One screw design serves both ends of the focus drive in a pair of opera glasses, 800 a year, and both heads are in view. At the front it seats on the 3.95 mm end of a turning sleeve, tapped M2.5 right through its 5.4 mm floor, and holds a spring washer of 9 mm outside and 4.3 mm inside diameter that presses with 19 N. A moving stem stops against the far side of that floor, so nothing may stick out there, and the objective rims stand 3.2 mm ahead of the seat and should touch a table first. At the back it clamps a plate with a 4 mm square hole and a 9.4 mm flat onto a stem tapped M2.5, 6.2 mm deep.

The head has to cover a 9 mm washer at one end and a square hole 5.7 mm across corners at the other. A 9 mm head does both and stays on the plate's flat. Domed to 2.4 mm, it sits 0.8 mm below the objective rims.

The length follows from the sleeve: 5 mm leaves the tip 0.4 mm short of the floor's far side, clear of the stem. It also fits the deeper hole in the stem.

I turn it from C360 brass so that it polishes like the metal round it. A 1 mm relief under the head lets the die run out and the head seat flat. Tightening loads the relief's 1.8 mm core more than the washer's 19 N does. At 0.05 N m, with a nut factor of 0.2, the screw clamps with about 100 N, enough to keep the head on its seat against the washer. That is 39 MPa of tension and at most 44 MPa of shear from the twist, together about 85 MPa, well under the typical 310 MPa yield of half-hard C360. The slot is 1 mm wide and 1.2 mm deep, half the height of the dome.

The model, in FreeCAD:

```python
"""Dome screw."""

import FreeCAD as App
import Part
from FreeCAD import Vector
import math

RUN_OUT, RELIEF = 1, 0.35          # length and depth beyond the end of a thread
SCREW_HEAD_D, SCREW_HEAD_H, SCREW_RIM, SLOT, SLOT_DEPTH = 9, 2.4, 0.6, 1, 1.2
SCREW_THREAD = 2.5
SCREW_L = 5
DOME_R = 5.2

r = SCREW_HEAD_D / 2
thread_r, root = SCREW_THREAD / 2, SCREW_THREAD / 2 - RELIEF

top = Vector(0, 0, SCREW_HEAD_H)
dome_edge = Vector(r - 0.7, 0, SCREW_RIM + 0.1)

outline = Part.makePolygon([
    top,
    # thread from its chamfered tip to the relief under the shoulder
    Vector(0, 0, -SCREW_L),
    Vector(root, 0, -SCREW_L),
    Vector(thread_r, 0, -SCREW_L + RELIEF),
    Vector(thread_r, 0, -RUN_OUT),
    Vector(root, 0, -RUN_OUT),
    Vector(root, 0, 0),
    # domed head
    Vector(r, 0, 0),
    Vector(r, 0, SCREW_RIM),
    dome_edge,
])

# the dome's arc bulges outwards from the chord between its ends
chord = top - dome_edge
sagitta = DOME_R - math.sqrt(DOME_R**2 - (chord.Length / 2)**2)
outward = Vector(chord.z, 0, -chord.x).normalize()
dome_mid = (dome_edge + top) * 0.5 + outward * sagitta
dome = Part.Arc(dome_edge, dome_mid, top).toShape()

profile = Part.Face(Part.Wire(outline.Edges + [dome]))
piece = profile.revolve(Vector(0, 0, 0), Vector(0, 0, 1), 360)

slot = Part.makeBox(2 * SCREW_HEAD_D, SLOT, 2 * SLOT_DEPTH,
                    Vector(-SCREW_HEAD_D, -SLOT / 2, SCREW_HEAD_H - SLOT_DEPTH))

result = piece.cut(slot)
Part.show(result)
```
